Each finger of a prosthetic hand has a cord spool that turns up to 543° between open and closed. A potentiometer with a 333° track must follow it. Design the small gear on the spool; we need 400 a year.

From the end face of the spool's steel stub:
- the stub is 3.97 mm in diameter, with a 2.00 mm bore 3.2 mm deep
- the potentiometer's wheel lies 0.4 to 1.9 mm out, at 4.35 mm centres; it has 19 teeth of module 0.3, 25° pressure angle, shift −0.1
- the potentiometer's housing starts 2.1 mm out.

A bearing plate with a 4 mm bore is slipped over the gear after it is fitted. The torque is only the potentiometer's friction, the motion is slow and back and forth, and there is a little grease. The gear must never creep on the spool, or the finger loses its position.

Ten teeth fit the centres: 0.3 × (10 + 19) / 2 = 4.35 mm. They turn the potentiometer 543 × 10 / 19 = 286°, inside its track.

So few teeth tend to be undercut. At 25° a shift of 0.107 would just avoid it; +0.1 comes close and balances the wheel's −0.1, so the centres stay standard. The tip diameter is 3.66 mm, which lets the bearing plate pass over. Each tooth is thinned by 0.025 mm for backlash.

The teeth are 1.6 mm wide. They overlap the wheel by 1.2 mm and stop 0.5 mm short of the potentiometer.

A shank of 2.02 mm is pressed 2.5 mm into the stub until the teeth seat on its face. The 0.02 mm of interference carries the small torque without a key, and a 0.3 mm chamfer starts it straight.

Brass turns and hobs cleanly at this size. Shank and blank are turned on the end of a bar, shank outward, and hobbed in the same chucking, so the teeth run true to the shank. The hob passes over the shank, which is thinner than the 2.31 mm root, and runs out into the bar; then the gear is parted off. It can't be hobbed while held by its shank: that is only 2.5 mm long, and the hob would run into the collet.

CAD program (FreeCAD, mm):

```python
"""Sensor pinion."""

import math
import FreeCAD as App
import Part
from FreeCAD import Vector

LEAD_IN = 0.3
MODULE = 0.3
PRESSURE_ANGLE = 25
BACKLASH = 0.025
PINION = (10, 0.1)
PINION_W = 1.6
SHANK = (2.02, 2.5)


def steps(start, end, pitch):
    count = max(round(abs(end - start) / pitch), 1)
    return [start + (end - start) * k / count for k in range(count + 1)]


def polar(r, degrees):
    return Vector(r * math.sin(math.radians(degrees)), r * math.cos(math.radians(degrees)), 0)


def spline(points):
    curve = Part.BSplineCurve()
    curve.interpolate(points)
    return curve.toShape()


def gear(teeth, shift):
    """An involute outline with a tooth on +Y."""
    angle, pitch = math.radians(PRESSURE_ANGLE), MODULE * teeth / 2
    base, root, tip = pitch * math.cos(angle), pitch + MODULE * (shift - 1.25), pitch + MODULE * (shift + 1)

    def involute(r):
        roll = math.acos(min(base / r, 1))
        return math.tan(roll) - roll

    half = (MODULE * (math.pi / 2 + 2 * shift * math.tan(angle)) - BACKLASH) / (2 * pitch) + involute(pitch)
    flank = [(r, math.degrees(half - involute(r))) for r in steps(root, tip, MODULE / 3)]
    outline = []
    for k in range(teeth):
        turn = -360 * k / teeth
        first = [polar(r, turn + a) for r, a in flank]
        second = [polar(r, turn - a) for r, a in flank[::-1]]
        following = polar(root, turn - 360 / teeth + flank[0][1])
        outline += [
            spline(first),
            Part.Arc(first[-1], polar(tip, turn), second[0]).toShape(),
            spline(second),
            Part.Arc(second[-1], polar(root, turn - 180 / teeth), following).toShape(),
        ]
    return Part.Face(Part.Wire(outline))


shank = Part.makeCylinder(SHANK[0] / 2, SHANK[1], Vector(0, 0, -SHANK[1]))
shank = shank.makeChamfer(LEAD_IN, [min(shank.Edges, key=lambda e: e.CenterOfMass.z)])
pinion = shank.fuse(gear(*PINION).extrude(Vector(0, 0, PINION_W)))

result = pinion
Part.show(result)
```
